A pneumatic gripper on a robot arm holds facade brackets between two fingers, and this is one of them. Measured from the gripper's middle plane and its mounting end, the open jaw's outer face is at 110 mm; the jaw is 70 mm long and 90 mm wide, with M6 threads 13 mm deep at 15 and 55 mm along and ±20 mm across. Each jaw closes by 30 mm. The bracket is 12 mm thick and is gripped about 240 mm along; it needs 20 mm of clearance on each side when open. The grip peaks at 750 N and repeats with every bracket. The tool hangs far out on the wrist, so weight counts. Sixty are made a year.

The finger has to reach inward from 110 mm to the bracket and bear a repeated bending load at low weight. That calls for 7075, whose strength is well above common alloys. Its cranked outline is milled from the block, 64 mm wide, and the holes are drilled from one side.

The pad's face lies 30 mm from the middle when open. That leaves 24 mm to the bracket and 6 mm of jaw travel for the finger's bending.

Thickness follows the moment: 18 mm at the root, 8 mm at the pad. Just beyond the jaw, a row of three 12 mm holes leaves 28 mm of width: 750 N x 169 mm / 1,512 mm³ = 84 MPa. The bend before the pad sees about 80 MPa, so the two places are matched. At the holes' edges the stress is an estimated 140 MPa, to be confirmed by a fatigue test.

Eight such holes lighten the root. Four M6 x 20 screws sit in counterbores 8 mm deep.

CAD program (CadQuery, mm):

```python
"""Bracket finger."""

import cadquery as cq

CLEAR = {3: 3.4, 4: 4.5, 5: 5.5, 6: 6.6, 8: 9, 10: 11, 12: 13.5, 16: 17.5}
COUNTERBORE = {3: 6.5, 4: 8, 5: 10, 6: 11, 8: 15, 10: 20}
GRIPPER = (70, 90, 98)
JAW_OPEN = 80
JAW_THICK = 30
FINGER_WIDTH, FINGER_TIP, FINGER_KNEES, FINGER_LENGTH = 64, 30, (84, 150), 265
FINGER_ROOT, FINGER_PAD = 18, 8  # the finger tapers from its drilled root, which bears the whole moment of the grip, to its pad


def finger_outline():
    """x from the gripper's middle, y along the finger; a third number rounds that corner."""
    root, tip = JAW_OPEN + JAW_THICK, FINGER_TIP
    return [(root, 0), (root + FINGER_ROOT, 0, 2), (root + FINGER_ROOT, FINGER_KNEES[0] + 6, 30), (tip + FINGER_PAD, FINGER_KNEES[1] + 5, 40), (tip + FINGER_PAD, FINGER_LENGTH, 4),
            (tip, FINGER_LENGTH, 2), (tip, FINGER_KNEES[1], 54), (root, FINGER_KNEES[0], 16)]


finger = (
    cq.Workplane("XY", origin=(0, 0, -FINGER_WIDTH / 2))
    .polyline([p[:2] for p in finger_outline()])
    .close()
    .extrude(FINGER_WIDTH)
)
for u, v, radius in (p for p in finger_outline() if len(p) == 3):
    finger = finger.edges(cq.selectors.NearestToPointSelector((u, v, 0))).fillet(radius)

root_face = cq.Workplane("YZ", origin=(JAW_OPEN + JAW_THICK + FINGER_ROOT, GRIPPER[0] / 2, 0))
pad_face = cq.Workplane("YZ", origin=(FINGER_TIP + FINGER_PAD, FINGER_LENGTH, 0))

finger = (
    finger.copyWorkplane(root_face)
    .rarray(40, 40, 2, 2)
    .cboreHole(CLEAR[6], COUNTERBORE[6], 8, FINGER_ROOT)
    .copyWorkplane(root_face)
    .pushPoints([(0, 0), (0, 20), (0, -20), (20, 0), (-20, 0), (36, 0), (36, 20), (36, -20)])
    .hole(12, FINGER_ROOT)
    .copyWorkplane(pad_face)
    .pushPoints([(-back, 0) for back in (12, 44)])
    .hole(8, FINGER_PAD)
)

result = finger
```
